Each slot of a servomotor's stator needs insulation between the copper wire and the steel sheets. The slot runs straight for 160 mm. Measured from the motor's axis, it reaches from 39.2 to 55 mm, widens from 6.7 to 12.3 mm, and has floor corners of 2.5 mm radius; its mouth toward the bore is 2.5 mm wide. A separate cap closes the slot under the tooth tips, with legs that reach to 43 mm from the axis inside the insulation. The wire is fed from a 560 V link, is wound in place and then impregnated with resin, in a winding guarded at 150 °C. With 18 slots a motor, 36,000 pieces a year are needed.

A channel that follows the slot's two flanks and floor covers, together with the cap, the steel that the wire can touch in the slot. I extrude it in PPSU, which stands the winding's heat, and saw it to length. One die serves every slot, and the stiff profile keeps its shape while the wire goes in.

The wall is 0.5 mm, which leaves the slot to the copper. The outer corners take the slot's 2.5 mm radius, so the channel lies flat on the steel. It stays open toward the bore and starts 39.5 mm from the axis, just clear of the small radius under the tooth tips. The cap's legs therefore overlap it by 3.5 mm, and no straight path is left from wire to tooth. At 166 mm long it stands 3 mm out of the stack at each end, where the wire bends over the sheets' edge.

CAD program (FreeCAD, mm):

```python
"""Slot liner."""

import math
import FreeCAD as App
import Part
from FreeCAD import Vector

STACK_L = 160
SLOTS = 18
TOOTH_W = 7
SLOT_TOP = 39.2
SLOT_FLOOR = 55
SLOT_R = 2.5
SLOT_TOP_R, LINER_T, LINER_OUT = 0.3, 0.5, 3


def slope(degrees):
    return math.tan(math.radians(degrees))


def outline(points):
    """A closed outline; a third number rounds that corner."""
    corners = [Vector(p[0], p[1], 0) for p in points]
    edges = []
    first = last = None
    for i, point in enumerate(points):
        corner = corners[i]
        enter = leave = corner
        arc = None
        if len(point) == 3:
            radius = point[2]
            back = (corners[i - 1] - corner).normalize()
            ahead = (corners[(i + 1) % len(corners)] - corner).normalize()
            half = back.getAngle(ahead) / 2
            enter = corner + back * (radius / math.tan(half))
            leave = corner + ahead * (radius / math.tan(half))
            middle = corner + (back + ahead).normalize() * (radius / math.sin(half) - radius)
            arc = Part.Arc(enter, middle, leave).toShape()
        if last is None:
            first = enter
        else:
            edges.append(Part.LineSegment(last, enter).toShape())
        if arc:
            edges.append(arc)
        last = leave
    edges.append(Part.LineSegment(last, first).toShape())
    return Part.Face(Part.Wire(edges))


def slot_side(x, inset=0.0):
    """Half width of a slot between parallel teeth."""
    half = 180 / SLOTS
    return x * slope(half) - (TOOTH_W / 2 + inset) / math.cos(math.radians(half))


def slot_wall(start, inset=0.0):
    """Flanks and floor of the slot on +x, from start outward and back."""
    floor, r = SLOT_FLOOR - inset, SLOT_R - inset
    return [(start, -slot_side(start, inset)), (floor, -slot_side(floor, inset), r), (floor, slot_side(floor, inset), r), (start, slot_side(start, inset))]


start = SLOT_TOP + SLOT_TOP_R
liner = outline(slot_wall(start) + slot_wall(start, LINER_T)[::-1]).extrude(Vector(0, 0, STACK_L + 2 * LINER_OUT))

result = liner
Part.show(result)
```
